Behind the patient's pelvis, the back plate of a walking exoskeleton needs a pad. When both hip drives straighten the trunk, the plate pushes the pelvis forward here while a wrap about 200 mm higher holds the chest back.

Datum: the plate's front face, its lower edge and its middle.
- Plate: flat, 3 mm ABS, 144 mm wide, with rounded lower corners. The frame behind it is 124 wide.
- Two countersunk screws, heads 6.7 mm across, lie 56 mm either side of the middle and 60 above the edge. They must stay reachable with the pad in place.
- On each side a 13 mm cable passes 126 from the middle, 63 up and 9 ahead of the plate's face. It comes down to there from 105 out, 89 up and level with the face, and runs on outward at about 60 up. The pad must not touch it.
- The trunk wrap begins 135 above the edge.
- Load: 240 N m from the two hips, so about 1,200 N.
- It should steady the pelvis sideways too.
- 100 a year.

The pad is cut and sewn, 10 mm thick, and flat for 150 mm, just wider than the plate. It is 72 mm high, from 4 mm below the plate's edge to 68 above, so the patient never feels that edge. On the flat part alone 1,200 N give 0.11 MPa.

To steady the pelvis sideways, both ends curve forward at 70 mm radius, to 268 mm overall. The curve also takes the pad forward of the cable, but at full height the ends would clear it by just under 2 mm.

Ends of padding alone would do neither job. They reach 62 mm past the plate with nothing behind them, so the pelvis would fold them back onto the cable. The pad's rear 3 mm are therefore a sheet of aluminium 5052-H32, bent to the same curve and glued to the plate, with 7 mm of padding before it. The sheet ends 5 mm inside the pad's outline and is cut out round the two screw holes. If the 1,200 N spread over the whole pad, each end takes about 290 N beyond the frame, at a lever of 39 mm: some 120 MPa in the sheet, which yields at about 190, and its tips give 2 to 3 mm.

That is too much for a gap of 2 mm at the cable. So from 95 mm out, the pad's upper edge drops to 45 above the plate's lower edge, and the ends pass some 8 mm under the cable. The sum above allows for this. The model shows padding and sheet as one body.

Two 8 mm holes let a key and the heads of the plate's screws through, so the plate can come off without peeling the pad away. The lower corners are rounded at 25 mm, where the patient's seat would otherwise catch them in sitting down.

CAD program (build123d, mm):

```python
"""Seat pad, drawn in its place on the exoskeleton: x rearward, y to the patient's right, z up from the floor.

The plate's front face lies at x = 141, its lower edge at z = 930 and its middle at y = 0.
"""

import math
from collections import namedtuple
from functools import cache
from build123d import *

CUT = Mode.SUBTRACT
FORE = (-1, 0, 0)
BOTH = (-1, 1)


def turn(angle, a, b, *radius):
    """A corner turned anticlockwise about the origin."""
    c, s = math.cos(math.radians(angle)), math.sin(math.radians(angle))
    return (a * c - b * s, a * s + b * c, *radius)


def symmetric(half):
    """An outline from its half at a > 0."""
    return half + [(-a, *rest) for a, *rest in reversed(half)]


CUFF_Y = 20.5
CUFF_T = 6
CUFF_Z = (-208, -136)
THIGH_STRAP_Z = (-198, -146)
THIGH_STRAP_DROP = 30
BINDING_HALF = 56
BINDING_T = 3
LADDER_HALF = 7
LADDER_T = 2
SPINE_X = (144, 192)
SPINE_Z = (968, 1495)
BACK_PLATE_T = 3
BACK_SCREWS = [(s * y, z) for s in BOTH for y, z in ((56, 990), (56, 1125), (68, 1190), (68, 1250), (68, 1350), (68, 1410))]
BELT_Y = 142
BELT_T = 2
WRAP_X, WRAP_T = SPINE_X[0] - BACK_PLATE_T, 5
TAPE, WEBBING_T, LACE_R = 4, 2, 2  # hook-and-loop tape, both halves; the webbing and its turn round a ladder-lock's bar
LOOP_Y = BELT_T + TAPE / 2
JOG_R, JOG_ANGLE = 12, 35  # the wrap's inner flap steps in behind the outer one
JOG = (WRAP_T + TAPE - 2 * JOG_R * (1 - math.cos(math.radians(JOG_ANGLE)))) / math.sin(math.radians(JOG_ANGLE))
JOG_LONG = 2 * JOG_R * math.sin(math.radians(JOG_ANGLE)) + JOG * math.cos(math.radians(JOG_ANGLE))


def laced(way):
    """Webbing's steps round the bar of a ladder-lock and back down onto itself; way 1 turns to the left."""
    out, home = (LACE_R + WEBBING_T, LACE_R)[::way]
    return [(out, 180 * way), WEBBING_T, (out, 50 * way), WEBBING_T, (home, -50 * way)]


def dropping(z):
    """An edge of the thigh strap, which falls toward the back of the thigh."""
    return [(-50, z), (50, z, 20), (122, z - THIGH_STRAP_DROP, 20), (250, z - THIGH_STRAP_DROP)]


Band = namedtuple("Band", "plane start heading steps thickness span trim", defaults=[None])
BANDS = {
    "Thigh cuff": Band(Plane.XY, (46, CUFF_Y + CUFF_T), 180, [68, (57, -90), 30], CUFF_T, (-205, -123), (Plane((0, 0, 0), (-1, 1, 0), (1, 1, 0)), [(-14.5, CUFF_Z[0], 6), (134.5, CUFF_Z[0], 6), (134.5, CUFF_Z[1], 6), (-14.5, CUFF_Z[1], 6)])),
    "Thigh strap": Band(Plane.XY, (94 + TAPE, CUFF_Y + 67), 90, [25, (58 + TAPE, 90), 63, (61, 90), 9, (6, 180), 9, (51, -90), 61, (52, -90), 50, (42, -90), 9, (3, -180), 25, (12, 40), 4.5, (41, 40)], 3, (-280, -100),
                        (Plane((0, 0, 0), (1, 1, 0), (1, -1, 0)), dropping(THIGH_STRAP_Z[0]) + dropping(THIGH_STRAP_Z[1])[::-1])),
    "Thigh tape": Band(Plane.XY, (91 + TAPE, CUFF_Y + 69), 90, [23, (55 + TAPE, 90), 4], TAPE, (-25, 25)),
    "Shin shell": Band(Plane.XY, (-14, 61), 180, [8, (48, 90), 26, (48, 90), 8], 3, (-180, -56)),
    "Shin pad": Band(Plane.XY, (-12, 58), 180, [10, (45, 90), 26, (45, 90), 10], 8, (-186, -52)),
    "Calf strap": Band(Plane.XY, (-22 - (48 + TAPE) * math.sin(math.radians(60)), 37 + TAPE / 2), 60, [(48 + TAPE, -60), 26, (61 + TAPE / 2, -180), 26, (48, -60)], 3, (-27, 27)),
    "Calf tape": Band(Plane.XY, (-14, 61 + TAPE), 180, [8, (48 + TAPE, 58)], TAPE, (-19, 19)),
    "Shoe binding": Band(Plane.YZ, (15, 0), 0, [33, (8, 90), 42, (50, 90), 12, (50, 72)], BINDING_T, (-30, 30)),
    "Binding tab": Band(Plane.YZ, (-BINDING_HALF, 60), 270, [52, (8, 90), 33], BINDING_T, (-30, 30)),
    "Ladder strap": Band(Plane.YZ, (6, 100 + LADDER_T), 180, [12, (50 + LADDER_T, 55), 16.5, (22, 35), 36], LADDER_T, (-LADDER_HALF, LADDER_HALF)),
    "Torso wrap": Band(Plane.XY, (41, BELT_Y - WRAP_T - TAPE), 180, [56, (90 - WRAP_T - TAPE, 90), 98 - JOG_LONG, (JOG_R, -JOG_ANGLE), JOG, (JOG_R, JOG_ANGLE), 6, (90, 90), 76, (80, 90), 124, (80, 90), 76, (90, 90), 76], WRAP_T, (1065, 1400), (Plane.XZ, [(-120, 1000), (150, 1000), (150, 1390), (100, 1360, 60), (62, 1300, 60), (55, 1255, 15), (-120, 1255)])),
    "Wrap tape": Band(Plane.XY, (39, BELT_Y - WRAP_T), 180, [54, (90 - WRAP_T, 90), 74], TAPE, (1080, 1240)),
    "Torso belt": Band(Plane.XY, (-105, 52), 90, [(90, -90), 45, (LOOP_Y, 180), 45, (90 + 2 * LOOP_Y, 55)], BELT_T, (-21, 21)),
    "Belt tape": Band(Plane.XY, (10, BELT_Y + BELT_T + TAPE), 180, [25, (90 + BELT_T + TAPE, 48)], TAPE, (-19, 19)),
    "Seat pad": Band(Plane.XY, (SPINE_X[0] - BACK_PLATE_T - 35, -75 - 70 * math.sin(math.radians(60))), 30, [(70, 60), 150, (70, 60)], 10, (922, 1002), (Plane.YZ, symmetric([(134, 926, 25), (134, 975, 8), (95, 975, 8), (95, 998, 8)]))),
    "Shoulder strap": Band(Plane.XZ, (WRAP_X, 1420), 90, [76, (40, 62), 124.5, (75, 98), 60, (150, 28), 98], 5, (-27, 27)),
    "Chest strap": Band(Plane.XZ, (-106.6, 1197), 90, [96, (50, 8), 86, *laced(1), 78, (45.5, -8), 50], WEBBING_T, (-12.5, 12.5)),
    "Lifter strap": Band(Plane.XZ, (149, 1521), 90, [18, (4, 90), 38, (20, -28), 50, *laced(-1), 29, (20, 28), 60], WEBBING_T, (-12.5, 12.5)),
    "Strap yoke": Band(Plane.XZ, (170, SPINE_Z[1] + 3), 180, [19, (4, -90), 50], 3, (-90, 90), (Plane.YZ, symmetric([(27, 1480), (27, 1512, 4), (71, 1521, 6), (71, 1549, 6)]))),
}


def shape(corners):
    """A sketch through the corners, rounded where they name a radius."""
    runs = []
    for before, here, after in zip(corners[-1:] + corners[:-1], corners, corners[1:] + corners[:1]):
        p = Vector(*here[:2])
        if len(here) == 2:
            runs.append([p])
            continue
        a, b = (Vector(*before[:2]) - p).normalized(), (Vector(*after[:2]) - p).normalized()
        half = math.acos(a.dot(b)) / 2
        reach = here[2] / math.tan(half)
        runs.append([p + a * reach, p + (a + b).normalized() * here[2] * (1 / math.sin(half) - 1), p + b * reach])
    with BuildSketch() as sketch:
        with BuildLine():
            for run, following in zip(runs, runs[1:] + runs[:1]):
                if len(run) == 3:
                    ThreePointArc(*run)
                if (following[0] - run[-1]).length > 1e-6:
                    Line(run[-1], following[0])
        make_face()
    return sketch.sketch


def on_x(x, points):
    return [(x, y, z) for y, z in points]


def drilled(mouths, way, d, depth, sink=0.0):
    """Holes from the mouths along way; sink is the diameter of a 90 degree countersink."""
    with Locations(*[Plane(p, z_dir=way) for p in mouths]):
        Cylinder(d / 2, depth, align=(Align.CENTER, Align.CENTER, Align.MIN), mode=CUT)
        if sink:
            Cone(sink / 2, d / 2, (sink - d) / 2, align=(Align.CENTER, Align.CENTER, Align.MIN), mode=CUT)


def band_path(band):
    """The edges of a band's path, in its plane's coordinates."""
    at, heading, edges = Vector(*band.start), band.heading, []
    for step in band.steps:
        if isinstance(step, tuple):
            radius, angle = step
            spoke = Vector(*turn(heading, 0, -math.copysign(radius, angle)))
            middle, end = (at - spoke + spoke.rotate(Axis.Z, a) for a in (angle / 2, angle))
            edges.append(Edge.make_three_point_arc(at, middle, end))
            heading += angle
        else:
            end = at + Vector(*turn(heading, step, 0))
            edges.append(Edge.make_line(at, end))
        at = end
    return edges


def bent(name):
    """Sheet of one thickness along the path of that name."""
    band = BANDS[name]
    low, high = band.span
    faces = [band.plane.offset(low) * Face.extrude(edge, (0, 0, high - low)) for edge in band_path(band)]
    if band.trim:
        view, corners = band.trim
        keep = Solid.extrude((view.offset(-500) * shape(corners)).face(), view.z_dir * 1000)
        faces = [kept for face in faces for kept in (face & keep).faces()]
    add(Solid.thicken(Shell(faces), band.thickness))


@cache
def make_seat_pad():
    """Padding 7 thick on a bent sheet of aluminium 5052-H32, 3 thick, drawn as one body. Its ends are lower, to pass under the cables.
    The sheet ends 5 inside the outline and is cut out round the screw holes."""
    with BuildPart() as pad:
        bent("Seat pad")
        drilled(on_x(WRAP_X, BACK_SCREWS), FORE, 8, BANDS["Seat pad"].thickness)  # the back plate's screws pass
    return pad.part


result = make_seat_pad()
```
